The upper arm of a display robot is a square aluminium tube, 50 × 50 mm with a 2 mm wall. At each end it meets a bent fitting of 5052 aluminium with a flat face at least 50 mm wide, and that joint must come apart for repair. The upper end is cut square. The lower end is cut 11° off square, tilted sideways, so the front and rear walls stay square to the fitting's face. Design one lug that joins tube and fitting at either end, with nothing standing out beyond the tube except low screw heads; the tube can be drilled to suit. The raised arm bends the joint fore and aft with 21 N m. Outdoor use; 24 a year.

The lug is a U of 5 mm 5052 sheet, cut by laser, bent and welded by its back to the fitting. The same alloy on both sides welds well. The tube slips over it and is held by four M5 screws through its front and rear walls.

Using those two walls lets one lug serve both ends, since they stay parallel to its legs in spite of the 11° cut. Across the legs it measures 45.4 mm, 0.3 mm less per side than the tube's 46 mm. It is only 38 mm wide, because tilted by 11° it needs about 43 mm. For that, the lower lug is welded 15 × tan 11° = 2.9 mm off the middle of the tube's end, toward the side to which the tube leans; in the middle, its legs would reach 24.4 mm to one side, where the tube has 23 mm. This leaves only 1.5 mm between one edge of its back and the tube, so the weld runs along the two bends and not along that edge.

The 21 N m become 21 / 0.0454 = 460 N along each wall, or 230 N a screw. The 5 mm sheet gives the M5 threads one diameter of length.

The threads sit 17 mm above the back, just clear of the bend, which ends at 13 mm. So close to it, holes cut in the flat sheet would be pulled out of round, so they are drilled and tapped after bending. The legs end at 30 mm.

CAD program (CadQuery, mm):

```python
"""Arm lug."""

import cadquery as cq

BEND_R = {5: 8, 6: 9, 8: 14}  # inner radii for thick plate; thinner sheet is bent at its own thickness
NEST = 0.3  # play on each side where a bent or sawn piece goes into another
ARM_H, ARM_WALL = 50, 2
LUG_T, LUG_W, LUG_H, LUG_SCREW, LUG_SCREW_UP = 5, 38, 30, 13, 17


def channel(width, height, t, length):
    """A U that stands on z = 0 and runs along x, with outer sizes."""
    r = BEND_R.get(t, t)
    inside = (
        cq.Workplane("XY", origin=(0, 0, t))
        .box(length, width - 2 * t, height - t, centered=(True, True, False))
        .edges("|X and <Z")
        .fillet(r)
    )
    return (
        cq.Workplane("XY")
        .box(length, width, height, centered=(True, True, False))
        .edges("|X and <Z")
        .fillet(r + t)
        .cut(inside)
    )


LUG_D = ARM_H - 2 * ARM_WALL - 2 * NEST

lug = (
    channel(LUG_D, LUG_H, LUG_T, LUG_W)
    .faces(">Y")
    .workplane(origin=(0, 0, LUG_SCREW_UP))
    .rarray(2 * LUG_SCREW, 1, 2, 1)
    .hole(5)  # tapped M5
)

result = lug
```
